- Head and torso shell of a 180 mm clockwork robot in 1950s tin style. It covers and carries the drive.
- Datum: middle x = 0, front −y, floor z = 0. Lower edge near z = 60.
- The drive enters from below and fills |x| ≤ 25.9, y −26.5 to 23.7, up to z = 103; below z = 68 it reaches forward to y = −28.1.
- It is held by two 0.4 x 3 tabs at x = ±9.1, z = 65, folded on the front at y = −29.5, and by a 2.2 x 6.5 screw rising at (0, 21) from z = 63.
- A 5 mm key enters from +x at y = −7.5, z = 93, and pushes the drive's plate at x = −7.6.
- Arm pivots at y = 1.5, z = 110.8: 4 mm sleeve, |x| 21.4 to 32.4; M3 lock nut inside; 7 mm spring from 24.6; 9 mm washer, 29.4 to 30.2.
- Glued on: ears with 4.2 bores at |x| = 18, z = 149.5; 3 mm pegs in front (x = 0, z = 77 and 95) and behind (x = ±5.25, z = 95.5).
- 50 a year; no mould budget. Up to 40 °C.

Fifty shells can't carry a mould, so this is one PLA print, standing on its hem, with supports under the roof, chin, nose, ear pegs, nut bosses, rib and screw boss, and then painted. The wall is 1.4 mm, and the hollow follows the outside.

The hem is open for the drive. The front has two slots, 0.7 x 3.3 mm, for the tabs, and a rear boss with a 1.7 mm pilot takes the screw. A 7 mm hole leaves 1 mm round the key. On the opposite flank a 2 mm rib reaches to x = −7.9, so the plate meets it after 0.3 mm and the key's push goes into the wall.

Each shoulder is a cone with a stepped pocket outside for washer and spring, and a hexagon of 5.7 mm inside that keeps the nut from turning. Each pair of pegs gets one round hole and one slot, which absorbs errors in their spacing.

Face, studs and hem band are part of the print, so they need no fixing.

The model, in build123d:

```python
"""Body. Places are taken from the floor, as in the brief; at the end the piece is lowered by 60.5 and leant back by 2 degrees, so that it stands on its hem at z = 0."""

import functools
import math
from build123d import *

WALL = 1.4
HEM, HEM_SLOPE, HEM_EDGE = 60.5, 2, 0.4  # hem and band rise toward the rear
TORSO = [(HEM - 2, 28.2, -28.3, 28.4, 5, 5), (100, 27.9, -28.1, 28.2, 5, 5), (104, 27.8, -27.9, 27.9, 5.1, 5.6), (108, 27.6, -27.5, 27.5, 5.2, 6.8),
         (112, 27.3, -26.7, 26.8, 5.4, 8.4), (115.7, 26.7, -25.6, 25.8, 5.6, 9.9), (119.2, 25.3, -23.9, 24.4, 5.6, 10.3), (122.2, 22.9, -21.6, 22.5, 5.2, 8.8),
         (124.6, 19.8, -19.2, 20.2, 4.5, 6.2), (126.8, 16.7, -17, 17.9, 3.7, 4.1), (129.8, 15, -16.2, 16.8, 3.2, 3.2), (133.5, 14.9, -16.2, 16.7, 3.1, 3.1)]
CORNER_R = 2.5
BAND = (29.3, -29.5, 31, 6)  # half width, front, rear, corner bevel
BAND_CROWN = (27.9, -28.1, 28.1, 5.2)  # where its hollow runs into the wall's
BAND_TOP, BAND_SLOPE, BAND_EDGE_R, BLEND_R = 72.6, 1.8, 2.3, 2
STEP_H, STEP_FOOT, STEP_TOP, STEP_R = 5.6, 16.5, 14, 2.8  # the band's step under each arm: height, half lengths, corners
STUD_D, STUD_H, STUD_Z, STUD_PITCH, FRONT_STUD_X = 4, 0.5, 66, 9.5, 15.5
KEY_HOLE_D, FLANK_DOME_D = 7, 8
RIB_T, RIB_GAP, RIB_ABOVE, RIB_H, RIB_ROOT_H, RIB_LEAD = 2, 0.3, 2.6, 5, 12, 1
SHOULDER, BOSS_X, BOSS_R, BOSS_ROOT_X, BOSS_ROOT_R, BOSS_BLEND_R = (1.5, 110.8), 29.6, 10, 17, 12.5, 1.6
NUT_BOSS_X = 18.6
NUT_BOSS_R = 5
NUT_POCKET_AF = 5.7
SLEEVE_L = 11
SLEEVE_HOLE = 4.3
WASHER_D, NYLON_T, WASHER_SINK = 9, 0.8, 1.2
ARM_SPRING_D = 7
ARM_SPRING_L = 4.8
HEAD = [(126, 16.1, -19.3, 17.9, 3.3), (172, 16.7, -21.7, 18.6, 3.3)]
CHIN, NAPE, BROW, CROWN_REAR, HEAD_EDGE_R = 128.8, 130.8, 169.5, 165.8, 2
CREST_R, CREST_ROOT_R, CREST_TOP = 4, 8.5, 169.5
EYE_X, EYE_Z, EYE_RING_R, EYE_RIM_R, EYE_D, EYE_DEPTH = 7.8, 154, 4.8, 1.3, 6.6, 0.8
NOSE_TOP, NOSE_BOTTOM, NOSE_W, NOSE_TIP = 160, 140, 8.6, -24.4
MOUTH_Z, MOUTH_W, MOUTH_R, MOUTH_DEPTH = 136.6, 17, 5, 0.5
BROW_STUD_Z, BROW_STUD_PITCH, CHEEK_STUD_Z, CHEEK_STUD_PITCH, FACE_STUD_D = 164.5, 9.5, 149.3, 8.8, 3.4
EAR_Z, EAR_SEAT_X, EAR_SEAT_R, EAR_SEAT_ROOT_R = 149.5, 18, 9.4, 11.5
EAR_PEG_D, EAR_PEG_L = 4, 2.5
PEG_D = 3
PEG_SLOT = 0.6
GLUE_GAP = 0.2
STRIP_PEGS = (77, 95)
BOX_HALF = 10.5
BOX_PEG_Z = 95.5
ARM_X = 30.2
ARM_FLOOR = 2.2
SLOT_PLAY = 0.3
ARBOR = (-7.5, 93)
PLATE_X = 7
PLATE_T = 0.6
FLOOR_Z = 63
BRACKET_T = 0.4
TAB_X = 9.3
TAB_Z = 65
TAB_W = 3
TAIL_SCREW_Y = 21
TAIL_R = 2.7
TAIL_PILOT = 1.7
TAIL_BOSS_H = 7


def polar(r, angle, centre=(0, 0)):
    return centre[0] + r * math.cos(math.radians(angle)), centre[1] + r * math.sin(math.radians(angle))


def bearing(a, b):
    return math.degrees(math.atan2(b[1] - a[1], b[0] - a[0]))


NUT_SEAT_X, ARM_SPRING_X = ARM_X + ARM_FLOOR - SLEEVE_L, ARM_X - NYLON_T - ARM_SPRING_L


def sloping(z, slope=HEM_SLOPE):
    return Plane((0, 0, z), (1, 0, 0), (0, *polar(1, 90 + slope)))


def plan(z, half, front, rear, bevel, along=None, inset=0.0, slope=0):
    """A section with bevelled, rounded corners."""
    along = along or bevel
    shrink = 1 - inset * (bevel + along - math.hypot(bevel, along)) / (bevel * along)
    half, front, rear, bevel, along = half - inset, front + inset, rear - inset, bevel * shrink, along * shrink
    right = [(half - bevel, front), (half, front + along), (half, rear - along), (half - bevel, rear)]
    with BuildSketch(sloping(z, slope)) as s:
        Polygon(*right, *[(-x, y) for x, y in reversed(right)], align=None)
        fillet(s.vertices(), CORNER_R - inset)
    return s.sketch


def dome(d, h):
    """A low round stud on z = 0, with a root in the wall."""
    r = (d * d / 4 + h * h) / (2 * h)
    with BuildPart() as p:
        Sphere(r, arc_size1=math.degrees(math.asin((r - h - 0.5) / r)), align=(Align.CENTER, Align.CENTER, Align.MAX))
    return p.part.moved(Location((0, 0, h)))


def head_at(z):
    (z0, *low), (z1, *high) = HEAD
    return [a + (b - a) * (z - z0) / (z1 - z0) for a, b in zip(low, high)]


def face_plane(x, z):
    lean = (HEAD[1][2] - HEAD[0][2]) / (HEAD[1][0] - HEAD[0][0])
    return Plane((x, head_at(z)[1], z), (1, 0, 0), (0, -1, lean))


def hem_band():
    """It steps up under each arm."""
    middle = (BAND[1] + BAND[2]) / 2
    rear = [(40, HEM - BAND_TOP - 2), (40, 0), (STEP_FOOT, 0), (STEP_TOP, STEP_H)]
    with BuildPart() as p:
        loft([plan(z, *BAND, slope=HEM_SLOPE) for z in (HEM - 4, BAND_TOP + 2 * STEP_H)], ruled=True)
        with BuildSketch(Plane.YZ) as s:
            with Locations(Location((middle, BAND_TOP), HEM_SLOPE)):
                Polygon(*rear, *[(-y, z) for y, z in reversed(rear)], align=None)
            fillet(s.vertices().filter_by_position(Axis.X, BAND[1], BAND[2]), STEP_R)
        extrude(amount=2 * BAND[0], both=True, mode=Mode.INTERSECT)
        fillet(p.edges(Select.NEW).filter_by_position(Axis.Z, STUD_Z, TORSO[1][0]), BAND_EDGE_R)
    return p.part


@functools.cache
def torso():
    """The outside of the torso and neck, with the hem band blended in."""
    band = hem_band()
    with BuildPart() as p:
        loft([plan(*row) for row in TORSO[:2]], ruled=True)
        add(band)
        fillet(p.edges(Select.NEW).filter_by_position(Axis.Z, STUD_Z, TORSO[1][0]), BLEND_R)
        loft([plan(*row) for row in TORSO[1:]])
        split(bisect_by=sloping(HEM), keep=Keep.TOP)
    return p.part


@functools.cache
def head(inset=0.0):
    front, rear = HEAD[1][2] - 1, HEAD[1][3] + 1
    with BuildPart() as p:
        loft([plan(*row, inset=inset) for row in HEAD])
        with BuildSketch(Plane.YZ):
            Polygon((front, CHIN + inset), (rear, NAPE + inset), (rear, CROWN_REAR - inset), (front, BROW - inset), align=None)
        extrude(amount=HEAD[1][1] + 1, both=True, mode=Mode.INTERSECT)
        ends = p.faces().sort_by(Axis.Z)
        fillet(ends[0].edges() + ends[-1].edges(), HEAD_EDGE_R - inset)
    return p.part


def room():
    """The inside of the torso; where the wall leans, its sections drop to keep the wall even."""
    rows = [(HEM - 3, *TORSO[0][1:])]
    for below, row, above in zip(TORSO, TORSO[1:], TORSO[2:] + [(TORSO[-1][0] + 5, *TORSO[-1][1:])]):
        lean = math.atan2(below[1] - above[1], above[0] - below[0])
        rows.append((row[0] - WALL * math.tan(lean / 2), *row[1:]))
    with BuildPart() as p:
        loft([plan(*row, inset=WALL) for row in rows[:2]], ruled=True)
        loft([plan(*row, inset=WALL) for row in rows[1:]])
        top = BAND_TOP - BAND_SLOPE - 0.5
        loft([plan(*row, inset=WALL, slope=HEM_SLOPE) for row in ((HEM - 5, *BAND), (top, *BAND), (top + BAND_SLOPE, *BAND_CROWN))], ruled=True)
    return p.part


def band_studs():
    half, front, rear, bevel = BAND
    middle, cut = (front + rear) / 2, bevel / 2
    on_band = lambda x, y, *way: Plane((x, y, STUD_Z + y * math.tan(math.radians(HEM_SLOPE))), z_dir=(*way, 0))
    for s in (1, -1):
        for y, way in ((front, -1), (rear, 1)):
            yield on_band(s * FRONT_STUD_X, y, 0, way)
            yield on_band(s * (half - cut), y - way * cut, s, way)
        for k in range(-2, 3):
            yield on_band(s * half, middle + k * STUD_PITCH, s, 0)


def face_studs():
    for k in (-1, 0, 1):
        yield face_plane(k * BROW_STUD_PITCH, BROW_STUD_Z)
        z = CHEEK_STUD_Z + k * CHEEK_STUD_PITCH
        half, front, _, bevel = head_at(z)
        for s in (1, -1):
            yield Plane((s * (half - bevel / 2), front + bevel / 2, z), z_dir=(s, -1, 0))


def flank(side, x, at):
    return Plane((side * x, *at), (0, 1, 0), (side, 0, 0))


on_base = (Align.CENTER, Align.CENTER, Align.MIN)
under = (Align.CENTER, Align.CENTER, Align.MAX)
outside, skull, inside, skull_room = torso(), head(), room(), head(WALL)
stud, face_stud, flank_dome = dome(STUD_D, STUD_H), dome(FACE_STUD_D, STUD_H), dome(FLANK_DOME_D, STUD_H)
with BuildPart() as crowned:
    add(skull)
    # Ear seats and the crest
    for s in (1, -1):
        with Locations(flank(s, EAR_SEAT_X, (0, EAR_Z))):
            Cone(EAR_SEAT_ROOT_R, EAR_SEAT_R, EAR_SEAT_ROOT_R - EAR_SEAT_R, align=under)
            fillet(crowned.edges(Select.NEW), BLEND_R)
            Cylinder(EAR_PEG_D / 2, EAR_PEG_L, align=on_base)
    with Locations((0, 0, CREST_TOP)):
        Cone(CREST_ROOT_R, CREST_R, CREST_TOP - CROWN_REAR - 0.5, align=under)
    fillet(crowned.edges(Select.NEW), BLEND_R)
    fillet(crowned.edges().group_by(Axis.Z)[-1], BLEND_R)
with BuildPart() as p:
    add(outside)
    chamfer(p.faces().sort_by(Axis.Z)[0].edges(), HEM_EDGE)
    # Shoulder bosses and the neck
    with Locations(*[flank(s, BOSS_ROOT_X, SHOULDER) for s in (1, -1)]):
        Cone(BOSS_ROOT_R, BOSS_R, BOSS_X - BOSS_ROOT_X, align=on_base, rotation=(0, 0, 20))
    fillet(p.edges(Select.NEW), BOSS_BLEND_R)
    add(crowned.part)
    fillet(p.edges(Select.NEW), BLEND_R)
    add(inside, mode=Mode.SUBTRACT)
    add(skull_room, mode=Mode.SUBTRACT)
    # Face
    with Locations(*[face_plane(s * EYE_X, EYE_Z) for s in (1, -1)]):
        with Locations((0, 0, -WALL / 2)):
            Cylinder(EYE_D / 2 + 1, WALL / 2 + EYE_DEPTH, align=under)
        Torus(EYE_RING_R, EYE_RIM_R)
        Cylinder(EYE_D / 2, 2 * EYE_DEPTH, mode=Mode.SUBTRACT)
    sections = []
    for z, width, tip in ((NOSE_BOTTOM, NOSE_W, NOSE_TIP), (NOSE_TOP, 0.8, head_at(NOSE_TOP)[1] - 0.5)):
        y = head_at(z)[1]
        with BuildSketch(Plane.XY.offset(z), mode=Mode.PRIVATE) as s:
            Polygon((-width / 2, y + 0.5), (-width / 2, y - 0.1), (-0.3, tip), (0.3, tip), (width / 2, y - 0.1), (width / 2, y + 0.5), align=None)
        sections.append(s.sketch)
    loft(sections)
    with Locations(face_plane(0, MOUTH_Z).offset(MOUTH_R - MOUTH_DEPTH)):
        Cylinder(MOUTH_R, MOUTH_W, rotation=(0, 90, 0), mode=Mode.SUBTRACT)
    with Locations(*face_studs()):
        add(face_stud)
    with Locations(*band_studs()):
        add(stud)
    # Shoulders: a pocket for the spring and its washer outside, and one for the lock nut inside
    for s in (1, -1):
        with Locations(flank(s, NUT_BOSS_X, SHOULDER)):
            Cylinder(NUT_BOSS_R, BOSS_X - NUT_BOSS_X - 1, align=on_base)
            Cylinder(SLEEVE_HOLE / 2, BOSS_X, align=on_base, mode=Mode.SUBTRACT)
        with BuildSketch(flank(s, NUT_SEAT_X, SHOULDER)):
            RegularPolygon(NUT_POCKET_AF / 2, 6, major_radius=False, rotation=30)
        extrude(amount=NUT_BOSS_X - NUT_SEAT_X, mode=Mode.SUBTRACT)
        with Locations(flank(s, BOSS_X, SHOULDER)):
            Cylinder(WASHER_D / 2 + 0.2, WASHER_SINK, align=under, mode=Mode.SUBTRACT)
            Cylinder(ARM_SPRING_D / 2 + 0.2, BOSS_X - ARM_SPRING_X, align=under, mode=Mode.SUBTRACT)
    with Locations(flank(1, BOSS_X, ARBOR)):
        Cylinder(KEY_HOLE_D / 2, 4 * WALL, align=under, mode=Mode.SUBTRACT)
    with Locations(flank(-1, TORSO[1][1] + 0.05, ARBOR)):
        add(flank_dome)
    # A rib on the right flank backs the motor against the push of the key
    root, tip, low = WALL / 2 - TORSO[1][1], -PLATE_X - PLATE_T - RIB_GAP, ARBOR[1] + RIB_ABOVE
    with BuildSketch(Plane.XZ.offset(-ARBOR[0])):
        Polygon((root, low + RIB_H - RIB_ROOT_H), (tip - RIB_LEAD, low), (tip, low + RIB_LEAD), (tip, low + RIB_H), (root, low + RIB_H), align=None)
    extrude(amount=RIB_T / 2, both=True)
    # Slots for the bracket's tabs
    with Locations(*[(s * (TAB_X - BRACKET_T / 2), BAND[1], TAB_Z) for s in (1, -1)]):
        Box(BRACKET_T + SLOT_PLAY, 3 * WALL, TAB_W + SLOT_PLAY, mode=Mode.SUBTRACT)
    # Boss for the bracket's tail
    with BuildSketch(Plane.XY.offset(FLOOR_Z)):
        with Locations((0, TAIL_SCREW_Y)):
            Circle(TAIL_R)
            Rectangle(2 * TAIL_R, BAND[2] - WALL / 2 - TAIL_SCREW_Y, align=(Align.CENTER, Align.MIN))
            Circle(TAIL_PILOT / 2, mode=Mode.SUBTRACT)
    extrude(amount=TAIL_BOSS_H)
    # The pegs of the strip and of the back box each find a hole and a slot
    for y, (hole, slot) in ((TORSO[0][2], [(0, z) for z in STRIP_PEGS]), (TORSO[1][3], [(s * BOX_HALF / 2, BOX_PEG_Z) for s in (1, -1)])):
        with BuildSketch(Plane.XZ.offset(-y)):
            with Locations(hole):
                Circle((PEG_D + GLUE_GAP) / 2)
            with Locations(slot):
                SlotCenterToCenter(PEG_SLOT, PEG_D + GLUE_GAP, rotation=bearing(hole, slot))
        extrude(amount=2 * WALL, both=True, mode=Mode.SUBTRACT)
with BuildPart() as on_hem:
    with Locations(sloping(HEM).location.inverse()):
        add(p.part)

result = on_hem.part
```
